The white LED in a microscope's lamp gives off up to 2.5 W of heat, and needs a mount that closes the lamp tube's rear end and passes the heat to the air of a vented housing, in rooms up to 40 °C. The tube is 44 mm across, with an M30 x 0.75 thread inside its end, and the LED's board must sit 6 mm in from the end face; this board is 20 mm across, with notches for screws and leads every 60° on a 19 mm circle, and its leads leave at the rear through a grommet made for a 5 mm hole. The lamp is fitted through an opening 48 mm wide, 35 mm is free behind the board, and 1,000 lamps are built a year.

Heat should pass from the board to the fins without a joint, so seat, thread and fins are one piece of 6061, turned from bar and anodised black.

The front face carries the board on two M2.5 screws in opposite notches. Behind it come 4.5 mm of thread and a 1.5 mm relief. The first fin then stops on the tube's end, which sets the board 6 mm in.

Five fins, 44 mm across like the tube, stand on a 28 mm core. Fins and gaps are 2 mm each, and the whole is 24 mm long. About 108 cm² meets the air. With an assumed 5 W/m²K in such narrow gaps, the rise is 2.5/(0.0108 x 5) = 46 K. This is an estimate, to be tested in the closed housing.

A 5 mm hole, 10 mm off the axis, leads from a notch of the board straight to the rear for the leads and their grommet.

CAD program (OpenSCAD, mm):

```openscad
// Heat sink. z runs to the rear from the lamp's front mounting face:
// the board's seat is at LED_Z, and the lamp tube's end face 6 mm behind it, at z = 85.

$fn = 96;
eps = 0.01;

PITCH = 0.45;  // M2.5

LAMP_D = 44;
LED_Z = 79;
LED_SCREWS = [30, 210];  // 20 mm star board: two notches take screws, one the leads
LEAD_EXIT = [0, 10, LED_Z + 24];

// Cylinder of diameter d from z0 to z1.
module round_step(d, z0, z1) {
    translate([0, 0, z0])
        cylinder(d = d, h = z1 - z0);
}

// Hole down from the origin.
module hole(d, depth) {
    translate([0, 0, -depth])
        cylinder(d = d, h = depth + eps);
}

// Blind thread, drilled two pitches deeper.
module tapped(d, depth) {
    hole(d, depth);
    hole(d - PITCH, depth + 2 * PITCH);
}

module sink() {
    difference() {
        union() {
            round_step(30, LED_Z, LED_Z + 4.5);
            round_step(28.6, LED_Z, LED_Z + 6);
            round_step(28, LED_Z, LED_Z + 24);
            for (z = [6 : 4 : 22])
                round_step(LAMP_D, LED_Z + z, LED_Z + z + 2);
        }

        for (a = LED_SCREWS)
            rotate([0, 0, a])
                translate([9.5, 0, LED_Z])
                    rotate([180, 0, 0])
                        tapped(2.5, 5.5);

        translate(LEAD_EXIT)
            hole(5, 24 + eps);
    }
}

sink();
```
